300 a year of a small ring that carries the seal in the mouth of a wrist joint. All heights run from the face of the turning link, into the fixed housing.

A PTFE ring, 75 inside, lies on that face from 0 to 1.5. Behind it a foam ring, 75 inside and 85 outside, must be held squeezed between 1.5 and 3.5. Your part backs the foam over its full width and keeps both rings centred. The housing ends at 5.0, with a bore of 80.06 and an outside of 86 over which a rubber band is stretched. In that bore, screw heads on an Ø74 circle reach out to 7.65. The joint's Ø64 output turns through the middle.

The part goes in after the screws and comes out again to service the gear. It must not touch the turning face. Damp and fine dust get this far.

This is a stepped ring, so I turn it from 6061 tube, which wastes little and does not rust.

A flange from 3.5 to 5.0, out to Ø86, rests on the housing's end and backs all 5 mm of the foam. Its place against the housing sets the foam's squeeze, so nothing needs adjusting.

Behind it a spigot of 80.12 presses into the 80.06 bore. It is only 2 long and ends at 7.0, which leaves 0.65 to the screw heads. The short press also lets the ring be drawn out again.

In front, a sleeve of Ø74.7 guides foam and PTFE ring with 0.3 of play. It stops at 0.6, clear of the turning face. Its wall is 1.5, so the bore is 71.7 and the Ø64 output has nearly 4 mm all round.

The part in CadQuery (millimetres):

```python
"""Wrist seal seat. The turning link's face lies at z = -69.65, and z runs from it into the housing."""

import cadquery as cq

GEAR_SEAT_PLAY = 0.06  # on the housing's bore, as the gear unit comes at its size
SLIDE_RING = 1.5
SEAT_FLANGE, SEAT_SPIGOT, SEAT_WALL, SEAT_PRESS, SEAT_PLAY, SEAT_CLEAR = 1.5, 2, 1.5, 0.06, 0.3, 0.6
SEAM_FOAM_SQUEEZED = 2
SEAM_FOAM_W = 5

main, gap, neck_d, gear_d = 58, 11.65, 86, 80
foam_z = -main - gap + SLIDE_RING
neck_end = foam_z + SEAM_FOAM_SQUEEZED + SEAT_FLANGE
foam_bore = neck_d - 1 - 2 * SEAM_FOAM_W


def seal_seat_outline():
    """Pressed into the housing's mouth in front of the gear, it backs the foam's whole width; its wall guides foam and slide ring."""
    guide, spigot = (foam_bore - SEAT_PLAY) / 2, (gear_d + GEAR_SEAT_PLAY + SEAT_PRESS) / 2
    low, face, top = SEAT_CLEAR - main - gap, neck_end - SEAT_FLANGE, neck_end + SEAT_SPIGOT
    chamfer = 0.3
    return [
        (guide - SEAT_WALL, low),
        (guide - chamfer, low), (guide, low + chamfer),
        (guide, face),
        (neck_d / 2 - chamfer, face), (neck_d / 2, face + chamfer),
        (neck_d / 2, neck_end),
        (spigot, neck_end),
        (spigot, top - chamfer), (spigot - chamfer, top),
        (guide - SEAT_WALL, top),
    ]


result = cq.Workplane("XZ").polyline(seal_seat_outline()).close().revolve(360, (0, 0), (0, 1))
```
